The grille covers the front of a ceiling speaker, inside a white frame. Depths run rearward from the frame's front face.

- Frame bore 50.4 mm. The grille should sit flush or slightly behind the frame's face.
- It rests on a wire ring 5.0 mm deep, whose section spans radius 24.0 to 25.2 mm.
- The speaker's rubber surround comes to 4.0 mm deep at rest, at radius 19.6 mm, and up to 1.7 mm further forward in loud music.
- A hand pushes on the middle with 15 N while fitting the speaker.
- At least 40% of the area over the cone must be open.
- Removable for service; damp rooms.
- Needed: 30,000 a year.

A thin sheet leaves the most room for the surround, so the grille is 0.61 mm DC01 steel, perforated, blanked, drawn into a shallow dish and painted white.

Its face lies 0.4 mm behind the frame's. The back is then 1.0 mm deep, 3.0 mm from the surround at rest and 1.3 mm in loud music. The drawn skirt is 50 mm across and stands on the wire ring, so the hand's push goes there and not into the glue. Tacky mastic in the 0.2 mm gap keeps the grille in and lets it go again.

Holes are 1.5 mm at a staggered pitch of 2.15 mm: 0.907 × (1.5 / 2.15)² = 44% open. The webs are 0.65 mm, no thinner than the sheet, so they punch cleanly. The holes stop short of the bend, which leaves a plain margin for drawing the skirt.

The part in CadQuery (millimetres):

```python
"""Grille."""

from math import hypot, radians, sin
import cadquery as cq

SHEET = 0.91
COLLAR_R = 26.1
BORE_R = COLLAR_R - SHEET
FLANGE_Z0 = 6.2
CLIP_D = 1.2
CLIP_Z = FLANGE_Z0 - CLIP_D / 2
GRILLE_T, GRILLE_Z0, GRILLE_BEND_R = 0.61, 0.4, 1  # bend radius at the middle of the sheet
GRILLE_R, GRILLE_Z1 = BORE_R - 0.2, CLIP_Z - CLIP_D / 2  # its skirt stands on the retaining ring
HOLE_D, HOLE_PITCH, FIELD_R = 1.5, 2.15, 21


def grille_holes():
    n = int(FIELD_R / HOLE_PITCH * 1.5)
    grid = [(HOLE_PITCH * (i + j % 2 / 2), HOLE_PITCH * j * sin(radians(60))) for i in range(-n, n) for j in range(-n, n)]
    return [at for at in grid if hypot(*at) <= FIELD_R]


outer_bend_r = GRILLE_BEND_R + GRILLE_T / 2
dish = (
    cq.Workplane("XZ")
    .moveTo(0, GRILLE_Z0)
    .lineTo(GRILLE_R - outer_bend_r, GRILLE_Z0)
    .tangentArcPoint((GRILLE_R, GRILLE_Z0 + outer_bend_r), relative=False)
    .lineTo(GRILLE_R, GRILLE_Z1)
    .lineTo(GRILLE_R - GRILLE_T, GRILLE_Z1)
    .lineTo(GRILLE_R - GRILLE_T, GRILLE_Z0 + outer_bend_r)
    .tangentArcPoint((GRILLE_R - outer_bend_r, GRILLE_Z0 + GRILLE_T), relative=False)
    .lineTo(0, GRILLE_Z0 + GRILLE_T)
    .close()
    .revolve(360, (0, 0), (0, 1))
)
holes = cq.Workplane("XY").pushPoints(grille_holes()).circle(HOLE_D / 2).extrude(GRILLE_Z1)

result = dish.cut(holes)
```
